- Job: the soft rear foot of a 118 g quadcopter, for standing on a table or the ground without its battery, and for tail knocks.
- Heights in mm from the floor; x from the craft's centre line.
- It sits under the rear end of a metal plate whose underside is at 2.0. That end is a bar 28.4 long and 7 wide with round ends.
- The plate has two 2.6 holes at x ±4.5 on the bar's centre line, 0.9 deep, which open above into 4.0 seats. A moving frame passes 3.0 above the plate's underside, and comes 1.0 nearer.
- Two screw heads, 3.5 across and 1.3 high, hang below the plate at x ±10.7 on the same line. They must stay tight and off the floor.
- 3,000 a year.

A foot that grips, doesn't scratch and survives knocks suits TPU, and the pegs and holes come straight out of the mould.

The sole is 2 mm thick, so it fills the height between plate and floor, and it follows the bar's outline. Its sides lean in by 6° and its lower edge is rounded 0.6 mm, so it doesn't catch and peel off.

Two pegs of 2.6 mm push through the plate, and their 3.4 mm barbs open in the seats. The pegs end 1.9 mm above the plate's underside, which leaves 0.1 mm when the frame is at its lowest. The barbs are soft enough to be stripped from the mould.

Holes of 4.2 mm let the screw heads bear on the metal, so the soft foot isn't clamped and the screws stay tight. The heads end 0.7 mm above the floor.

The part in CadQuery (millimetres):

```python
"""Tail foot. z = 0 is the floor; y runs tailward from the craft's middle, so the bar's centre line is at y = 48.9."""

import cadquery as cq

POSTS = [(12.4, -48.3), (10.7, 48.9)]
POST_Z = 3.5
PLATE_T = 1.5
PLATE_EAR_D = 7.0
PLATE_Z = POST_Z - PLATE_T
BUMPER_R = 0.6
BUMPER_POCKET = 4.2  # the screw heads pass through and bear on the plate
PEG_X = 4.5
PEG_D = 2.6
PEG_BARB = 0.4
PEG_NECK = 0.9
PEG_TIP = 1.0


def plate_end(x, y):
    """The battery plate's cross bar under one pair of posts."""
    return cq.Workplane("XY", origin=(0, y, PLATE_Z)).slot2D(2 * x + PLATE_EAR_D, PLATE_EAR_D)


def bumper_sole(x, y):
    """A soft sole that two barbed pegs button under one end of the battery plate."""
    r, neck = PEG_D / 2, PLATE_Z + PEG_NECK
    peg = (
        cq.Workplane("XZ")
        .polyline([
            (0, PLATE_Z),
            (r, PLATE_Z),
            (r, neck),
            (r + PEG_BARB, neck),
            (r + PEG_BARB, neck + 0.3),
            (r - 0.2, neck + PEG_TIP),
            (0, neck + PEG_TIP),
        ])
        .close()
        .revolve(360, (0, 0), (0, 1))
    )
    sole = (
        plate_end(x, y)
        .extrude(-PLATE_Z, taper=6)
        .faces("<Z")
        .edges()
        .fillet(BUMPER_R)
        .pushPoints([(x, 0), (-x, 0)])
        .hole(BUMPER_POCKET)
    )
    for peg_x in (PEG_X, -PEG_X):
        sole = sole.union(peg.translate((peg_x, y, 0)))
    return sole


def make_tail_foot():
    return bumper_sole(*POSTS[1])


result = make_tail_foot()
```
